- Holds down the battery of a small quadcopter, and comes off by hand to change it.
- Datum: the battery's top face, midway between two rows of pins.
- Battery: soft pouch, 20 mm wide, from 12 mm in front of the datum to 18 mm behind. Upper edges are rounded by 1 mm. It pushes up with 5 N.
- Supports under its rear part lie 7.6 to 12 mm behind the datum.
- Pins: eight a row, 0.5 mm square, 2 mm pitch, rows 25.4 mm apart, ending 4.4 mm above the datum. Their tips should stay within reach.
- Grip comes from two bought spring sockets, 2.2 x 16.4 x 4.3 mm, which the pins pass right through. They are surface-mount parts and hang below this part. Together they hold about 8 N.
- Every gram counts. 10,000 a year.

The sockets are made to be soldered to a circuit board, so the plate is one: 1.6 mm FR4 with pads, routed to shape. It needs no mould and no screws.

It measures 30.5 x 24 mm, enough to carry both pin rows. Sixteen 1 mm holes let the 0.5 mm pins through freely, and 2.8 mm of each pin still stands above.

A window of 17 x 20.6 mm saves 17 x 20.6 x 1.6 mm³ of laminate, about 1 g. It is narrower than the flat part of the cell's top, so all four sides bear on the flat and not on the rounded edges. The rear bar lies 10.3 to 12 mm behind the datum, directly over the supports, so its push does not bend the pouch.

Outer corners are rounded by 4.5 mm. Two rows of small bites on the front edge are where it breaks out of its panel.

The model, in build123d:

```python
"""Window plate."""

from build123d import *

BOARD_T = 1.6  # one laminate for frame, legs and window plate
BITE_D, BITE_PITCH, BITE_COUNT = 0.5, 0.8, 4  # what is left of the break-off perforations
PIN_PITCH = 2
PINS = 8
ROW_X = 12.7
PIN_HOLE_D = 1
PLATE_W, PLATE_L, PLATE_R = 30.5, 24, 4.5
WINDOW_W, WINDOW_L, WINDOW_R = 17, 20.6, 1
PLATE_BITE_X = 9.3


def both_sides(*points):
    return [(side * x, y) for x, y in points for side in (1, -1)]


def plate_outline():
    with BuildSketch() as plate:
        RectangleRounded(PLATE_W, PLATE_L, PLATE_R)
        RectangleRounded(WINDOW_W, WINDOW_L, WINDOW_R, mode=Mode.SUBTRACT)
        with Locations(*both_sides((PLATE_BITE_X, -PLATE_L / 2))), GridLocations(BITE_PITCH, 0, BITE_COUNT, 1):
            Circle(BITE_D / 2, mode=Mode.SUBTRACT)
    return plate.sketch


outline = plate_outline()
with BuildPart() as plate:
    extrude(outline, BOARD_T)
    with Locations((0, 0, BOARD_T)), GridLocations(2 * ROW_X, PIN_PITCH, 2, PINS):
        Hole(PIN_HOLE_D / 2)

result = plate.part
```
